- Covers the back of a motorised hand and its four knuckles, so that a glove slides over them. 400 a year, indoors.
- Datum: where the wrist coupling's axis meets the wrist plate's underside; x to the thumb, y to the back, z to the fingertips, in mm.
- Knuckle axes run along x at y -7.5, centred on x 30, 11.5, -7, -25.5, at z 95, 98, 93.5, 88.5. At each a gear housing 15.4 wide sweeps a radius of 23.
- Between neighbouring finger blocks are gaps of 3.1, to be closed.
- A stepped metal bar carries the blocks, from y -10.5 to -3.5.
- Two posts with M2 threads end at y 16.5, at x -13.5 and 18.5, z 62.
- A lift-off panel closes the middle of the back up to z 66. It is 50 wide at the top and 32 near the wrist, and needs support along its edge.
- On the little finger's side the palm cover meets the shell at y -4.
- A control board stands inside from y 5 to 6.2, z 20 to 53. The wrist's plug on it needs room from x -25.4 to 4.6, z 19 to 30.
- The glove leaves room from x -42 to 45 and back to y 25.
- Loads are handling and the glove's pull only.

Four round hoods, thin fins and an inward ledge all face different ways. A mould for that needs several slides, which 400 shells a year won't repay, so I sinter it in PA12 and paint it.

The wall is 1.5 mm. Each hood has an outside radius of 25 mm, which leaves 23.5 inside for a sweep of 23. It is 19.4 mm wide outside and 16.4 inside, for housings of 15.4. At 18.5 mm pitch neighbouring hoods run into each other, so the knuckles form one stiff skin.

Fins of 2.1 mm stand in the 3.1 mm gaps and leave 0.5 mm on each side. In front of y -4.5 and above z 93.5 the hoods' own side walls close the gaps; they are 2.1 mm thick too, and leave the same 0.5 mm. Round the frame's steps I relieve the fins by 0.4 mm, because a print doesn't hold a closer fit over that length. Hoods 16 mm wide inside would leave the housings only 0.3 mm on each side, which is closer than that, and a housing could rub.

A ledge 1.2 mm thick runs behind the panel's edge from z 8 up. On the little finger's side it breaks off from z 19 to 30, to leave room for the wrist's plug. Two pads rest on the posts, so the panel's own screws clamp the shell too.

CAD program (build123d, mm):

```python
"""Back shell. Back of the hand, with four knuckle hoods, fins between the blocks and a ledge for the panel."""

import math
from bisect import bisect
from functools import cache
from itertools import accumulate
from build123d import *

PITCH, INDEX_X, KNUCKLE_Y = 18.5, 30, -7.5
FINGER_X = [INDEX_X - k * PITCH for k in range(4)]
KNUCKLE_H = (95, 98, 93.5, 88.5)
BLOCK_FRONT = -9.5
BLOCK_BASE = -22.5
TANG_T = 6.5
SEAM_Y, WALL, GAP = -4, 1.5, 0.2
PALM_ROWS = [(0, -25, 25, -23.5, 19, (2.5, 2.3)), (10, -25, 25, -23.5, 19, (2.5, 2.3)), (30, -28.3, 27.7, -21.5, 20, (2.9, 2.9)), (46, -31.2, 32.2, -19, 21, (3.4, 3.8)),
             (58, -33.9, 35.8, -17, 21, (3.8, 4.5)), (72, -35.6, 40.1, -16.5, 20.6, (4, 4.5)), (82, -34.6, 39.1, -16, 19.4, (3.6, 4)), (90, -33, 37.5, -16, 16.8, (3.3, 4)),
             (95, -31, 35.5, -16, 12.5, (3, 4))]
HOOD_R, HOOD_W, HOOD_EDGE_R = 25, 19.4, 8.5  # the width leaves 0.5 on each side of a gear housing
HOOD_SIDE = [(-1.5, -21.5), (-1.5, -6, 4), (5, 9.5, 3), (30, 9.5), (30, -21.5)]
FIN_T, FIN_FRONT, FIN_BOTTOM = 2.1, -8.6, -21
FIN_PLAY = 0.4  # round the frame's steps
PANEL = [(-16, -5), (-16, 9, 10), (-21, 30, 40), (-22.5, 66, 3), (27.5, 66, 3), (24, 32, 40), (16, 9, 10), (16, -5)]
LEDGE_W, LEDGE_T, LEDGE_FRONT = 2, 1.2, 8  # the ledge ends behind the board
PANEL_SCREWS = ((-13.5, 62), (18.5, 62))
PANEL_POST_L = 20
PAD_D = 7
COVER_SCREW = (2.6, 31)
PLATFORM_T = 6
BAR_FRONT = KNUCKLE_Y + BLOCK_FRONT + TANG_T
BAR_BACK = -3.5
FRAME_LEFT = [(-30.5, 57), (-27, 50), (-20, 16), (-20, PLATFORM_T)]
FRAME_WINDOW = [(-14.5, 14, 3.2), (-20.5, 55, 3.2), (-2.5, 55, 3.2), (-2.5, 14, 3.2)]
RIB_X = (-2.5, 4)
RIB_TOP = 59
TOP_LUG_X, TOP_LUG_H = (12.3, 33), (59, 62.8)
NIB = [(TOP_LUG_X[0], 57.2), (15.2, 57.2), (15.6, TOP_LUG_H[0], 2)]  # under the lug's end
FRAME_RIGHT = [(4, PLATFORM_T), (4, 59, 3), (11.9, 59, 2), *NIB, (33, 59), (36, 67)]
BOARD = [(-19.5, 20), (19.5, 20), (29, 47), (29, 53), (-27, 53), (-27, 45)]
WRIST_SOCKET_X = -10.4
Y = Vector(0, 1, 0)
Z = Vector(0, 0, 1)
UP = (Align.CENTER, Align.CENTER, Align.MIN)
SIDE = Plane.YZ
ALONG = Plane((0, 0, 0), x_dir=Z, z_dir=Y)


def front(y):
    """The plane at y as seen from the palm; it extrudes toward the viewer."""
    return Plane.XZ.offset(-y)


def outline(points):
    """A face through (u, v) or (u, v, corner radius)."""
    if sum(a[0] * b[1] - a[1] * b[0] for a, b in zip(points, [*points[1:], points[0]])) < 0:
        points = points[::-1]
    with BuildSketch() as sketch:
        Polygon(*[p[:2] for p in points], align=None)
        for u, v, r in (p for p in points if len(p) == 3):
            fillet(sketch.vertices().sort_by_distance((u, v, 0))[0], r)
    return sketch.sketch


def slab(plane, face, depth, both=False):
    with BuildPart() as part:
        with BuildSketch(plane):
            add(face)
        extrude(amount=depth / 2 if both else depth, both=both, dir=plane.z_dir)
    return part.part


def spun(points):
    """A body of revolution about z through (radius, z)."""
    with BuildPart() as part:
        with BuildSketch(Plane.XZ):
            add(outline(points))
        revolve(axis=Axis.Z)
    return part.part


def tapered(sections):
    """A ruled body through (z, outline)."""
    return Solid.make_loft([Wire.make_polygon([(u, v, z) for u, v in points]) for z, points in sections], ruled=True)


def core(rows):
    return tapered([(z, [(-w, y0), (w, y0), (w, y1), (-w, y1)]) for z, w, y0, y1 in rows])


def hole(at, along, d, depth, **more):
    """A drilled hole, depth to its shoulder; more: tap, tap_depth, countersink, ream, flat."""
    return dict(at=Vector(at), along=Vector(along).normalized(), d=d, depth=depth, **more)


def drilled(holes):
    """What these holes take away."""
    cuts = []
    for h in holes:
        r, depth = h.get("ream", h["d"]) / 2, h["depth"]
        wall = [(r, depth), (0, depth + (0 if h.get("flat") else 0.6 * r))]
        if "tap" in h:
            wall = [(h["tap"] / 2, h["tap_depth"]), (r, h["tap_depth"]), *wall]
        mouth, sink = wall[0][0], h.get("countersink", 0) / 2
        top = [(0, -1), (sink, -1), (sink, 0), (mouth, sink - mouth)] if sink else [(0, 0), (mouth, 0)]
        cuts.append(Plane(h["at"], z_dir=h["along"]) * spun(top + wall))
    return cuts


def section(x, y0, y1, z0, z1, n, mid, slope):
    """The outline across X at x, widest at height mid. n: 2 an ellipse, 6 nearly square, above and below."""
    y, half, edges = (y0 + y1) / 2, (y1 - y0) / 2, []
    for high, power in zip((z1 - mid, z0 - mid), n):
        lean = slope * abs(high)
        turns = [k * math.pi / 400 for k in range(401)]
        rise = [abs(math.sin(t)) ** (2 / power) if 0 < k < 400 else 0 for k, t in enumerate(turns)]
        fine = [Vector(x, y + (half - lean * r) * math.copysign(abs(math.cos(t)) ** (2 / power), math.cos(t)), mid + high * r) for t, r in zip(turns, rise)]
        run = [0, *accumulate((b - a).length for a, b in zip(fine, fine[1:]))]
        spots = [(bisect(run, s := run[-1] * k / 12) - 1, s) for k in range(1, 12)]
        points = [fine[0], *(fine[i] + (fine[i + 1] - fine[i]) * ((s - run[i]) / (run[i + 1] - run[i])) for i, s in spots), fine[-1]]
        ways = [Vector(0, -lean, way * high).normalized() * (run[-1] / 12) for way in (1, -1)]
        edges.append(Edge.make_spline(points, ways, parameters=list(range(13)), scale=False))
    return edges, Edge.make_line((x, y0, mid), (x, y1, mid))


def even(rows, count=32):
    """Rows at even steps, on curves that pass through the given ones and never overshoot them."""
    flat = [(*r[:5], *r[5], r[6]) for r in rows]
    steps = [math.hypot(b[0] - a[0], max(abs(v - u) for u, v in zip(a[1:5], b[1:5]))) for a, b in zip(flat, flat[1:])]
    rates = [[(v - u) / h for u, v in zip(a, b)] for a, b, h in zip(flat, flat[1:], steps)]
    slopes = [rates[0], *([2 * p * q / (p + q) if p * q > 0 else 0 for p, q in zip(a, b)] for a, b in zip(rates, rates[1:])), rates[-1]]
    out = []
    for i in range(count):
        s, k = i * sum(steps) / (count - 1), 0
        while k < len(steps) - 1 and s > steps[k]:
            s, k = s - steps[k], k + 1
        t, h = s / steps[k], steps[k]
        r = [(1 + 2 * t) * (1 - t) ** 2 * a + t * (1 - t) ** 2 * h * p + t * t * (3 - 2 * t) * b + t * t * (t - 1) * h * q for a, b, p, q in zip(flat[k], flat[k + 1], slopes[k], slopes[k + 1])]
        out.append((*r[:5], (r[5], r[6]), r[7]))
    return out


def body(rows, side=0, draft=0):
    """A smooth solid along z through rows (z, x0, x1, y0, y1, fullness, widest y); side 1 or -1: its back or palm half."""
    wires = []
    for row in even(rows):
        halves, chord = section(*row, math.tan(math.radians(draft)))
        wires.append(ALONG * Wire([halves[side < 0], chord] if side else halves))
    return Solid.make_loft(wires)


SEATS = [h + BLOCK_BASE for h in KNUCKLE_H]


def frame_outline():
    """Two posts on a foot, and a bar with a step for each knuckle block."""
    steps = [(FRAME_RIGHT[-1][0], SEATS[0])]
    for k in range(3):
        rising = SEATS[k + 1] > SEATS[k]
        x = FINGER_X[k] - PITCH / 2 + (-1 if rising else 1)
        steps += [(x, SEATS[k], 2), (x, SEATS[k + 1])] if rising else [(x, SEATS[k]), (x, SEATS[k + 1], 2)]
    with BuildSketch() as sketch:
        add(outline([*FRAME_RIGHT, *steps, (FRAME_LEFT[0][0], SEATS[3]), *FRAME_LEFT]))
        add(frame_rib())
        add(outline(FRAME_WINDOW), mode=Mode.SUBTRACT)
    return sketch.sketch


def frame_rib():
    (left, right), (x, h) = RIB_X, COVER_SCREW
    return outline([(left, PLATFORM_T), (right, PLATFORM_T), (right, h - 5, 4), (x + 3.2, h, 4), (right, h + 5, 4), (right, RIB_TOP), (left, RIB_TOP, 5)])


@cache
def palm_body(side, wall=0):
    """The back (1) or palm (-1) half of the hand's outside; with a wall, the room in it."""
    rows = []
    for k, (h, x0, x1, y0, y1, n) in enumerate(PALM_ROWS):
        a, b = PALM_ROWS[max(k - 1, 0)], PALM_ROWS[min(k + 1, len(PALM_ROWS) - 1)]
        thick = [wall * math.hypot(1, (b[i] - a[i]) / (b[0] - a[0])) for i in range(1, 5)]
        h -= wall * (k in (0, len(PALM_ROWS) - 1))
        rows.append((h, x0 + thick[0], x1 - thick[1], y0 + thick[2], y1 - thick[3], n, SEAM_Y - side * wall / 3))
    return body(rows, side)


def hood(k, wall=0):
    """A round hood about one knuckle, or the room that the gear cap sweeps in it."""
    with BuildPart() as part:
        Cylinder(HOOD_R - wall, HOOD_W - 2 * wall, rotation=(0, 90, -90))
        fillet(part.edges().filter_by(GeomType.CIRCLE), HOOD_EDGE_R - wall)
        if wall:
            Box(HOOD_W - 2 * wall, 22, 1 - BLOCK_BASE, align=(Align.CENTER, Align.CENTER, Align.MAX))
        else:
            add(slab(SIDE, outline(HOOD_SIDE), 2 * HOOD_W, both=True), mode=Mode.INTERSECT)
    return Pos(FINGER_X[k], KNUCKLE_Y, KNUCKLE_H[k]) * part.part


def panel_zone(grow, y=0):
    with BuildSketch() as sketch:
        add(outline(PANEL))
        offset(amount=grow)
    return slab(front(30), sketch.sketch, 30 - y)


PAD_Y = (BAR_BACK + PANEL_POST_L, BAR_BACK + PANEL_POST_L + WALL)

with BuildPart() as ribs:
    add(panel_zone(LEDGE_W, LEDGE_FRONT))
    add(panel_zone(-LEDGE_W), mode=Mode.SUBTRACT)
    Box(100, 100, 2 * PLATFORM_T + 4, mode=Mode.SUBTRACT)
    with Locations((WRIST_SOCKET_X, 0, BOARD[0][1] - 1)):  # room for the wrist's plug
        Box(30, 100, 11, align=UP, mode=Mode.SUBTRACT)
    add(palm_body(1, WALL + GAP + LEDGE_T), mode=Mode.SUBTRACT)
with BuildPart() as shell:
    add(palm_body(1))
    for k in range(4):
        add(hood(k))
    room = palm_body(1, WALL) - ribs.part
    for k in range(3):
        low = min(KNUCKLE_H[k:k + 2])
        room -= Pos(FINGER_X[k] - PITCH / 2, 0, low) * core([(z, FIN_T / 2, FIN_FRONT, 30) for z in (FIN_BOTTOM + 3 * (k == 2), 10)])
    add(room, mode=Mode.SUBTRACT)
    for k in range(4):
        add(hood(k, WALL), mode=Mode.SUBTRACT)
    with BuildSketch(front(BAR_BACK + FIN_PLAY)):
        add(frame_outline())
        offset(amount=FIN_PLAY)
    extrude(amount=BAR_BACK - BAR_FRONT, mode=Mode.SUBTRACT)
    for x, h in PANEL_SCREWS:
        with BuildSketch(front(PAD_Y[0])):
            with Locations((x, h + 1.5)):
                SlotCenterToCenter(3, PAD_D, rotation=90)
        extrude(amount=-2.2 * WALL)
        add(drilled([hole((x, 25, h), -Y, PAD_D + 0.4, 25 - PAD_Y[1], flat=True), hole((x, 25, h), -Y, 2.4, 10)]), mode=Mode.SUBTRACT)
    add(panel_zone(GAP / 2) - palm_body(1, WALL + GAP), mode=Mode.SUBTRACT)

result = shell.part
```
